- Fixed body of an upright positioning head, guiding a slide. 60 a year, laboratory air.
- Datum: middle of the back's lower edge; x sideways, h up, d forward, mm.
- Table: 1/4-20 screws from the front; bracket: the same from behind, 12 deep. Columns x ±38.1, pitch 25.4.
- Rail 12 wide, 75 long, middle h 39, underside d 6.35; three M3 at 25 pitch. Its block, 27 wide, clears the seat by 3 and runs from h 3.8 to 75.2.
- Carriage 50.8 wide, back at d 19.35. Two ribs (x 14 to 18.1 each side, back to d 15.35) must land at h 12 with 370 N.
- Motor plate on h 102.1: M3 at x ±38.1, d 6.35 and 28.5. Coupling, 14 across, at d 25.4 down to h 89.
- Two switches, 5.8 thick, x 19.4, h 23.5 and 65.5; M2 holes 6.5 apart, adjustable ±0.5 from behind; wires leave upward through the motor plate's 3.4 hole at x 24, d 16.3. Between the switches runs the carriage's striker, 4.2 wide at x 16, back to d 4.85, from h 29.5 to 59.5.

Everything is referred to the rail, so I mill the base from one 6061-T6 plate and finish rail seat and shoulder in one set-up, then anodise.

- Width 88.9: the table columns with 11.1 counterbores span 87.3, leaving 0.8 of wall each side. Four table holes a column, with three bracket threads between them, 12.7 full depth.
- The channel is 52 wide with its floor at d 19.05, so the carriage clears it by 0.6 at each side and 0.3 behind.
- A shoulder 2 high locates the rail's left edge and passes under the block's 3 mm gap. A 28 wide trough lets the block pass between the landing faces, down to h 3.8.
- The ribs land on 2 x 4.1 x 3.7 = 30 mm²: 370 / 30 = 12 MPa.
- The switch bay has a 3.2 floor with 2.5 wide slots, sunk behind for the screw heads. A 3.4 hole takes the wires up.
- The plate's threads run out into the top table holes, which spares blind tapping.

CAD program (build123d, mm):

```python
"""Base, lying on its back: Y is the brief's h, Z its d."""

from collections import namedtuple
from build123d import *

Thread = namedtuple("Thread", "d pitch core clear head key", defaults=(0, 0))
M3 = Thread(3, 0.5, 2.5, 3.4, 5.5, 2.5)
QUARTER = Thread(6.35, IN / 20, 5.1, 6.75)
TABLE_SINK = (11.1, 6.35)
TAP_LEAD, RUN_OUT = 2.5, 2  # pitches beyond the full thread: the tap's lead, then plain hole
UP, DOWN = 10.5, 15.5  # each switch opens 0.4 before its stop
BASE_W, BASE_L, BASE_T, CORNER = 88.9, 102.1, 31.75, 10.2
HEEL = 5  # chamfer of the lower rear edge
CHANNEL_W, CHANNEL_FLOOR = 52, 19.05
TABLE_X, TABLE_FIRST = 38.1, 14.3  # 1/4-20 screws on the inch grid of an optical table
TABLE_HOLES = [(x, TABLE_FIRST + k * IN) for x in (-TABLE_X, TABLE_X) for k in range(4)]
BRACKET_DEEP = 12.7  # six 1/4-20 threads in the back
BRACKET_HOLES = [(x, TABLE_FIRST + (k + 0.5) * IN) for x in (-TABLE_X, TABLE_X) for k in range(3)]
TROUGH_W, RAIL_SEAT, SHOULDER_T, SHOULDER_L = 28, 6.35, 2, 65  # the rail is pushed against a shoulder on its left
BAY_W, BAY_L, BAY_H, BAY_FLOOR, BAY_R = 14, 65, 44.5, 3.2, 5.5  # for the switches
BAY_X, BAY_FOOT, BAY_TOP = (CHANNEL_W - BAY_W) / 2, BAY_H - BAY_L / 2, BAY_H + BAY_L / 2
WAY_D, WAY_X, WAY_DEPTH = 3.4, 24, 16.3  # wire way from the bay up through the motor plate
RAIL_W = 12
RAIL_H = 39
RAIL_PITCH = 25
RAIL_HOLES = [(0, RAIL_H + k * RAIL_PITCH) for k in (-1, 0, 1)]
GUIDE_POCKETS = [(((left + right) / 2, (low + high) / 2), right - left, high - low, floor) for left, right, low, high, floor in (
    (-CHANNEL_W / 2, CHANNEL_W / 2, BAY_FOOT, BAY_TOP, RAIL_SEAT + SHOULDER_T),
    (-TROUGH_W / 2, TROUGH_W / 2, -BAY_FOOT, 2 * BAY_FOOT, RAIL_SEAT + SHOULDER_T),
    (-CHANNEL_W / 2, CHANNEL_W / 2, SHOULDER_L, BAY_TOP, RAIL_SEAT),
    (RAIL_W / 2, CHANNEL_W / 2, BAY_FOOT, BAY_TOP, RAIL_SEAT),
    (-RAIL_W / 2, TROUGH_W / 2, -BAY_FOOT, BAY_TOP, RAIL_SEAT))]
AXIS = 25.4  # depth of the screw's axis
PLATE_SCREWS = [(x, depth) for x in (-TABLE_X, TABLE_X) for depth in (6.35, 28.5)]
COUPLING_ROOM = 16
SWITCH_PITCH = 6.5
SWITCH_X = 19.4
PRESSED = 6
SWITCH_SET = 0.5
SWITCH_SLOT = 2.5
SWITCH_SINK = (5, 2.2)
STRIKER = (4.2, 4, 14.5)
SWITCH_HS = [BAY_H + s * ((UP + DOWN + STRIKER[1]) / 2 + PRESSED) for s in (-1, 1)]
SWITCH_HOLES = [(SWITCH_X + s * SWITCH_PITCH / 2, h) for h in SWITCH_HS for s in (-1, 1)]
ON = (Align.CENTER, Align.CENTER, Align.MIN)


def shouldered(width, near, far, corner):
    """A rectangle whose two near corners are cut at 45 degrees."""
    x = width / 2
    return [(corner - x, near), (x - corner, near), (x, near + corner), (x, far), (-x, far), (-x, near + corner)]


BASE_OUTLINE = shouldered(BASE_W, 0, BASE_L, CORNER)


def tapped(thread, deep):
    Hole(thread.d / 2, deep + TAP_LEAD * thread.pitch)
    Hole(thread.core / 2, deep + (TAP_LEAD + RUN_OUT) * thread.pitch)


def sunk(thread, sink):
    CounterBoreHole(thread.clear / 2, sink[0] / 2, sink[1])


def on_end(y, places):
    """Places (x, z) on the upper end of a piece that lies on its back."""
    return Locations(*[Location((x, y, z), (-90, 0, 0)) for x, z in places])


with BuildPart() as base:
    with BuildSketch():
        Polygon(*BASE_OUTLINE, align=None)
    extrude(amount=BASE_T)
    chamfer(base.edges().group_by(Axis.Z)[0].sort_by(Axis.Y)[0], HEEL)
    with Locations((0, BASE_L / 2, CHANNEL_FLOOR)):
        Box(CHANNEL_W, BASE_L, BASE_T, align=ON, mode=Mode.SUBTRACT)
    with Locations((0, BASE_L, AXIS - COUPLING_ROOM / 2)):
        Box(COUPLING_ROOM, BASE_L, BASE_T, align=ON, mode=Mode.SUBTRACT)
    for middle, wide, long, floor in (*GUIDE_POCKETS, ((BAY_X, BAY_H), BAY_W, BAY_L, BAY_FLOOR)):
        with BuildSketch(Plane.XY.offset(floor)), Locations(middle):
            RectangleRounded(wide, long, BAY_R)
        extrude(amount=BASE_T, mode=Mode.SUBTRACT)
    with Locations((0, 0, BASE_T)), Locations(*TABLE_HOLES):
        sunk(QUARTER, TABLE_SINK)
    with Locations(*BRACKET_HOLES):
        tapped(QUARTER, BRACKET_DEEP)
    with Locations(*RAIL_HOLES):
        Hole(M3.d / 2)
    for wide, deep in ((SWITCH_SLOT, BAY_FLOOR), SWITCH_SINK):
        with BuildSketch(), Locations(*SWITCH_HOLES):
            SlotCenterToCenter(2 * SWITCH_SET, wide, rotation=90)
        extrude(amount=deep, mode=Mode.SUBTRACT)
    with on_end(BASE_L, PLATE_SCREWS):  # these threads run out into the top table holes
        Hole(M3.d / 2, BASE_L - TABLE_HOLES[-1][1])
    with on_end(BASE_L, [(WAY_X, WAY_DEPTH)]):
        Hole(WAY_D / 2, BASE_L - BAY_H)

result = base.part
```
